The fixed core of a drone's outer-rotor motor: it carries the stator and the shaft's bearings. Heights are from the top of the controller housing that it stands on.

- Housing: holes for M4 screws from below at (±20, ±14) mm; a central pilot 25.9 mm across and 4.4 mm high.
- Two ball bearings, 10 x 26 x 8 mm, at heights 5 to 13 and 23 to 31. The lower one rests on a spring on the pilot.
- Stator: 36 mm bore, 16 mm high, its underside at 15.5.
- Three motor leads come down at (-30, 0) through a 10 mm way.
- The spinning bell's cap passes over at height 35.
- Loads: 199 N upward through the upper bearing (139 N of lift and 60 N from the spring), 5.2 N m of torque from the stator.
- Rain reaches it.
- Yearly need: 4,000.

The bearings must be in line with each other and the stator concentric with them, so one piece carries all three. At 4,000 a year I die-cast it in A380 and turn only the faces that matter.

- Both bearings share one 26.02 mm bore, turned in the same chucking as the flange's underside. They are therefore in line and square to the housing.
- A lip with a 22 mm opening closes the bore at height 31. Lift and the spring press the upper bearing against it: 199 N over π × 26 × 2 mm is 1.2 MPa, and A380 bears over 100 MPa.
- The tower is 35.94 mm across, which leaves a bonding gap in the stator and a wall of 5 mm round the bearings. A shoulder at 15.5 mm sets the stator's height.
- The flange is 76 mm across and 4 mm thick. Four bosses double that to 8 mm for the M4 threads.
- The tower ends at 33 mm, 2 mm below the cap.

CAD program (build123d, mm):

```python
"""Motor base. Flange and bearing tower. With stock: the die casting, before it is turned and drilled.

The top of the controller housing, height 0 in the brief, lies at z = 44 here."""

import math
from build123d import *

DIE_DRAFT = 2
BOX_TOP = 44
BASE_SCREWS = [(x, y) for x in (-20, 20) for y in (-14, 14)]
PHASE_X = -30
PHASE_HOLE = 10
BASE_D, BASE_T, TOWER_D, TOWER_TOP, TOWER_LIP = 76, 4, 36, 77, 22
BEARING = (10, 26, 8)                                         # 6000
BEARING_Z = (49, 67)
BEARING_SEAT_D = 26.02                                        # the upper bearing is bonded, the lower slides on its spring
STATOR_Z = 59.5
STATOR_SEAT_D = TOWER_D - 0.06


def tan(degrees):
    return math.tan(math.radians(degrees))


def outline(points, radius=0, inset=0):
    """A polygon with rounded corners, drawn in by inset."""
    turning = sum(a[0] * b[1] - a[1] * b[0] for a, b in zip(points, points[1:] + points[:1]))
    with BuildSketch() as sketch:
        Polygon(*(points if turning > 0 else points[::-1]), align=None)
        if radius:
            fillet(sketch.vertices(), radius)
        if inset:
            offset(amount=-inset, kind=Kind.INTERSECTION)
    return sketch.face()


def rod(d, z0, z1, draft=0, at=(0, 0), plane=Plane.XY):
    """A round of diameter d at z0, carried to z1 and narrowing by the draft."""
    base = Plane((*at, z0), x_dir=(1, 0, 0), z_dir=(0, 0, z1 - z0))
    length = abs(z1 - z0)
    solid = Solid.make_cone(d / 2, d / 2 - length * tan(draft), length, base) if draft else Solid.make_cylinder(d / 2, length, base)
    return solid.moved(plane.location)


def turned(profile, plane=Plane.XY):
    """A profile of (radius, z), revolved about the plane's normal."""
    return Solid.revolve(Plane.XZ * outline(profile), 360, Axis.Z).moved(plane.location)


def tower_bore():
    seat, lip = BEARING_SEAT_D / 2, BEARING_Z[1] + BEARING[2]
    return [(seat + 0.4, BOX_TOP), (seat, BOX_TOP + 0.4), (seat, lip), (TOWER_LIP / 2, lip), (TOWER_LIP / 2, TOWER_TOP)]


stock = 0

top, seat, lip = BOX_TOP + BASE_T, BEARING[1] / 2, BEARING_Z[1] + BEARING[2]
shoulder = TOWER_D / 2 + 1.2
if stock:
    profile = [(seat - stock, BOX_TOP - stock), (BASE_D / 2 + stock, BOX_TOP - stock), (BASE_D / 2 + stock - 0.2, top), (shoulder + 0.6, top), (shoulder, STATOR_Z + stock), (TOWER_D / 2 + stock + 0.4, STATOR_Z + stock),
               (TOWER_D / 2 + stock, TOWER_TOP), (TOWER_LIP / 2 - stock, TOWER_TOP), (TOWER_LIP / 2 - stock + 0.1, lip - stock), (seat - stock - 0.8, lip - stock)]
else:
    profile = [(BASE_D / 2, BOX_TOP), (BASE_D / 2, top), (shoulder + 0.6, top), (shoulder, STATOR_Z), (STATOR_SEAT_D / 2, STATOR_Z), (STATOR_SEAT_D / 2, TOWER_TOP - 0.5), (STATOR_SEAT_D / 2 - 0.5, TOWER_TOP),
               *reversed(tower_bore())]
with BuildPart() as base:
    add(turned(profile))
    add([rod(10, top - 1, top + 4, DIE_DRAFT, at) for at in BASE_SCREWS])
    add(rod(PHASE_HOLE, top, BOX_TOP - 1, -DIE_DRAFT, (PHASE_X, 0)), mode=Mode.SUBTRACT)
    if not stock:
        add([rod(4, BOX_TOP, top + 4, at=at) for at in BASE_SCREWS], mode=Mode.SUBTRACT)

result = base.part
```
